This is the visible outer half of a robot's road wheel. It carries the tyre and is cemented to a hub that already holds the bearings.

Measured outward from the rail, the hub ends at 32.5, where it is 17 mm in diameter; toward the rail it widens by 1° a side. You may cover its last 7 mm. It is hollow, its flat end runs from 14 to 16.2 mm in diameter, and inside it an axle end with an M3 locknut stands out as far as 36. The tyre is a soft elastomer moulded over your part in a second tool. It will be 49 mm outside and reach from 32 to 45.5, and it must not creep off sideways when the robot turns on the spot. Track guide horns pass inboard of 31.2, down to 20 mm from the axis.

Worst load is 19 N up and 19 N sideways on the tyre. Indoors, 5 to 35 °C. Yearly need is 24,000. The face should look like a dished tank wheel.

The second moulding step settles the rim. It is 43 mm across and runs from 33.8 to 43.7, shorter than the tyre at both ends, so the elastomer can wrap round both edges and lock there. The tyre's tool also needs hard faces to shut on; the wheel's face and the back of its rim give them. I use ABS, which takes cement well.

The socket is 7 mm deep and 17.2 mm in bore at its inner end; it widens with the hub, which leaves 0.1 mm of cement all round. A shoulder at 32.5 stops it on the hub's end, which puts the tyre at the right distance from the rail. The wall that surrounds it is 1.6 mm thick behind the mouth's chamfer and 1.85 mm at the shoulder, and stays well inside the horns' path.

The face is a 39.5 mm dish, 3.5 mm deep, backed by a wall of about 2 mm. In its centre are a raised cap with six small studs and an 8.2 mm hole over the axle's end. The four inside corners at the back of the dish are rounded by 0.7 mm; the others, at the socket's shoulder, the rim's front step and the cap's foot, are sharp.

The part in build123d (millimetres):

```python
"""Road wheel."""

import math
from build123d import *

WALL = 2
ROOT_ROUND = 0.7
DRAFT = 1
LEAD_IN = 0.4  # chamfer where one piece enters another
TYRE_Z0 = 32
TYRE_Z1 = 45.5
DISH_D, DISH_Z, DISH_DEPTH, DISH_LAND = 39.5, 45, 3.5, 0.6
CAP_D, CAP_H, CAP_HOLE = 15, 0.4, 8.2
STUDS, STUD_CIRCLE, STUD_D, STUD_H, STUD_ANGLE = 6, 12.6, 1.6, 0.7, 15
RIM_D = 43
TYRE_LIP = 1.8
CAP_TUBE = 5
HUB_D = 17
HUB_GRIP = 7
HUB_GLUE = 0.2
HUB_STOP = 0.8
HUB_Z0, HUB_NOSE = 12.5, 2  # the nose stands beyond the outer bearing and keeps the cement from it
BEARING_W = 5
SPACER_L = 8
NUT_Z = HUB_Z0 + 2 * BEARING_W + SPACER_L
HUB_Z1 = NUT_Z + HUB_NOSE
LOW = (Align.CENTER, Align.CENTER, Align.MIN)


def lean(height, angle=DRAFT):
    """How far a drafted wall moves over that height."""
    return height * math.tan(math.radians(angle))


def section(*points):
    """Half section of a round piece, from (radius, z) corners; a third number rounds that corner."""
    with BuildSketch(Plane.XZ) as half:
        Polygon(*[point[:2] for point in points], align=None)
        for r, z, radius in (point for point in points if len(point) == 3):
            fillet(half.vertices().sort_by_distance((r, z, 0))[0], radius)
    return half.sketch


dish, rim, cap, hole, socket = DISH_D / 2, RIM_D / 2, CAP_D / 2, CAP_HOLE / 2, (HUB_D + HUB_GLUE) / 2
z0, z1, low, mouth = TYRE_Z0 + TYRE_LIP, TYRE_Z1 - TYRE_LIP, DISH_Z - DISH_DEPTH, HUB_Z1 - HUB_GRIP
inside, boss, stop, sleeve = dish - 1, socket + WALL, socket - HUB_STOP, hole + 0.7 * WALL

def under(r):
    """The back of the dish."""
    return low - WALL + DISH_DEPTH * (r - cap) / (dish - cap)

with BuildPart() as wheel:
    revolve(section(
        (hole, low + CAP_H), (cap - CAP_H / 2, low + CAP_H), (cap, low), (dish - DISH_LAND, DISH_Z), (dish, DISH_Z),  # face
        (dish, z1), (rim - lean(z1 - z0), z1), (rim, z0), (inside + lean(z1 - z0), z0), (inside, under(inside), ROOT_ROUND),  # rim
        (boss, under(boss), ROOT_ROUND), (boss - lean(low - mouth), mouth), (socket + LEAD_IN, mouth),  # socket for the hub
        (socket + lean(HUB_GRIP - LEAD_IN), mouth + LEAD_IN), (socket, HUB_Z1), (stop, HUB_Z1), (stop - lean(low - HUB_Z1), low - WALL, ROOT_ROUND),
        (sleeve + lean(CAP_TUBE), low - WALL, ROOT_ROUND), (sleeve, low - CAP_TUBE), (hole - lean(CAP_TUBE + CAP_H), low - CAP_TUBE)))  # the hole over the nut
    with Locations((0, 0, low + CAP_H)), PolarLocations(STUD_CIRCLE / 2, STUDS, start_angle=STUD_ANGLE):
        Cone(STUD_D / 2, STUD_D / 2 - STUD_H / 4, STUD_H, align=LOW)

result = wheel.part
```
